- Hand drive for the inner of two concentric screws, which moves the far edge guide of a strip table by 3.5 mm a turn.
- Datum: the shaft's shoulder, 17.9 mm in diameter.
- In front of it: a seat of 16 mm diameter, 23 mm long, with a key of 5 x 5 x 20 mm, then an M12 thread that ends 37 mm from the shoulder.
- Just behind, with a gap of 2 mm, turns the 92 mm hub of another handwheel. Its rim is 172 mm in diameter, starts 56 mm further back and must stay easy to reach.
- Up to 150 N by hand, with oily gloves.
- Yearly quantity: 120.

This wheel sits at the very front, so it has to be flat and clearly smaller than the 172 mm rim behind it. At 126 mm in diameter it leaves 23 mm of that rim free all round.

The hub is 24 mm long, 1 mm more than the seat, so a nut on the M12 thread clamps the wheel against the shoulder and not against the shaft. The shoulder is only 0.95 mm high: at the 80 N m usual for M12 it would press the aluminium with about 730 MPa and dig in. So the nut is tightened to 15 N m, which gives about 140 MPa, and set with medium thread locker. The nut's own face, about 16.6 mm across, barely overlaps the 16 mm bore and would dig in even at 15 N m, with about 450 MPa. So an M12 washer, 24 mm across and 2.5 mm thick, must go under it: it presses the hub with about 26 MPa and leaves the nut 10.5 mm of thread. No set screw is needed. A 5 mm keyway runs through the 16 mm bore. At 150 N the key passes 9.5 N m and presses the aluminium with about 39 MPa, which 6061-T6 bears easily.

The rim is 22 mm thick, with corners rounded by 4 mm for the glove. A recess in the front face leaves a 16 mm web and gives the fingertips a hold; the nut sits with its washer on the hub in its middle.

Turning from bar suits the round form, and bare aluminium needs no paint that would wear off.

The part in FreeCAD (millimetres):

```python
"""Small handwheel. Its back, at z = 0, bears on the shaft's shoulder; its front faces -Z."""

import FreeCAD as App
import Part
from FreeCAD import Vector

SMALL_KEY_L = 20


def lathe(points):
    """A solid turned about Z from a closed profile of (radius, z) points."""
    corners = [Vector(r, 0, z) for r, z in points]
    face = Part.Face(Part.makePolygon(corners + corners[:1]))
    return face.revolve(Vector(0, 0, 0), Vector(0, 0, 1), 360)


def round_corners(shape, radius, corners):
    """Fillet the circular edges that pass through the (radius, z) corners."""
    edges = [
        e for e in shape.Edges
        if isinstance(e.Curve, Part.Circle)
        and any(abs(e.Curve.Radius - r) < 1e-4 and abs(e.Curve.Center.z - z) < 1e-4 for r, z in corners)
    ]
    return shape.makeFillet(radius, edges)


SMALL_RECESS = (21, 52, -22)
FAR_KEY = (16, -507.5, SMALL_KEY_L)

hub, rim, z = SMALL_RECESS
wheel = lathe([(0, 0), (63, 0), (63, z), (rim, z), (rim - 2, -16), (hub + 3, -16), (hub, -24), (0, -24)])
wheel = round_corners(wheel, 4, [(63, 0), (63, z)])
wheel = round_corners(wheel, 3.2, [(rim - 2, -16), (hub + 3, -16)])  # round corners in the recess

bore = Part.makeCylinder(FAR_KEY[0] / 2, 24, Vector(0, 0, -24))
keyway = Part.makeBox(5, 10.3, 24, Vector(-5 / 2, 0, -24))

result = wheel.cut(bore).cut(keyway).removeSplitter()
Part.show(result)
```
